- Fixes a running timing belt to the carriage that it pulls, without cutting the belt.
- Belt: 2 mm pitch, round teeth 0.75 high, 6 wide, back 0.63 thick.
- The belt's back lies on a flat metal seat; its teeth face this part.
- The seat has M3 threads 6.5 mm to each side of the belt's centre line.
- Walls stand 13.5 mm to each side of that line, and the belt's return run passes 12 mm above the seat. Screw heads need 3 mm of that.
- At two of the three places, the heads of other M3 screws stand on the seat beside the belt. Along the belt they begin 9.75 mm to each side of the middle of the clamp's threads.
- Pull along the belt: up to 102 N, both ways.
- 450 a year, for three places in each machine.

Friction alone would need a hard squeeze on the rubber, so the clamp holds the teeth. Seven grooves at 2 mm pitch share 102 N, about 15 N a tooth. Each is 1.2 mm wide and 0.8 mm deep, a little deeper than the tooth, and its straight part covers the belt's full 6 mm.

The belt lies in a channel 7.6 mm wide and 0.63 mm deep, the thickness of its back. The clamp therefore lands on the metal seat, and the screws can be pulled tight without crushing the belt.

Seven teeth fit in a length of 16 mm with a land beyond the last groove, and the ends stay 1.75 mm clear of the other screws' heads. The width is 20 mm, which leaves 1.8 mm outside each 3.4 mm screw hole and stays clear of the walls. At 4 mm thick plus a screw head it is 7 mm high, well below the return run. I mill it from 6061 and anodise it; the grooves are single passes of a small cutter.

CAD program (OpenSCAD, mm):

```openscad
// Belt clamp, drawn upside down: the face that lands on the seat is at z = 0, and the body lies below it. The belt runs along x.

$fn = 96;

eps = 0.01;

CLEAR_M3 = 3.4;

BELT_W = 6;
BELT_T = 0.63;
CLAMP = [16, 20, 4];
CLAMP_R = 2;
CLAMP_HOLE = 6.5;
CLAMP_TEETH = [for (k = [-3:3]) 2 * k];
BELT_TOOTH = [1.2, 0.8];

module plate() {
    translate([0, 0, -CLAMP[2]])
        linear_extrude(CLAMP[2])
            offset(r = CLAMP_R)
                square([CLAMP[0] - 2 * CLAMP_R, CLAMP[1] - 2 * CLAMP_R], center = true);
}

module belt_channel() {
    width = BELT_W + 2 * 0.8;
    translate([-CLAMP[0] / 2 - eps, -width / 2, -BELT_T])
        cube([CLAMP[0] + 2 * eps, width, BELT_T + eps]);
}

module tooth_groove() {
    translate([0, 0, -BELT_T - BELT_TOOTH[1]])
        linear_extrude(BELT_TOOTH[1] + eps)
            hull()
                for (y = [-BELT_W / 2, BELT_W / 2])
                    translate([0, y])
                        circle(d = BELT_TOOTH[0]);
}

difference() {
    plate();
    belt_channel();

    // grooves for the GT2 teeth
    for (x = CLAMP_TEETH)
        translate([x, 0, 0])
            tooth_groove();

    for (y = [-CLAMP_HOLE, CLAMP_HOLE])
        translate([0, y, -CLAMP[2] - eps])
            cylinder(d = CLEAR_M3, h = CLAMP[2] + 2 * eps);
}
```
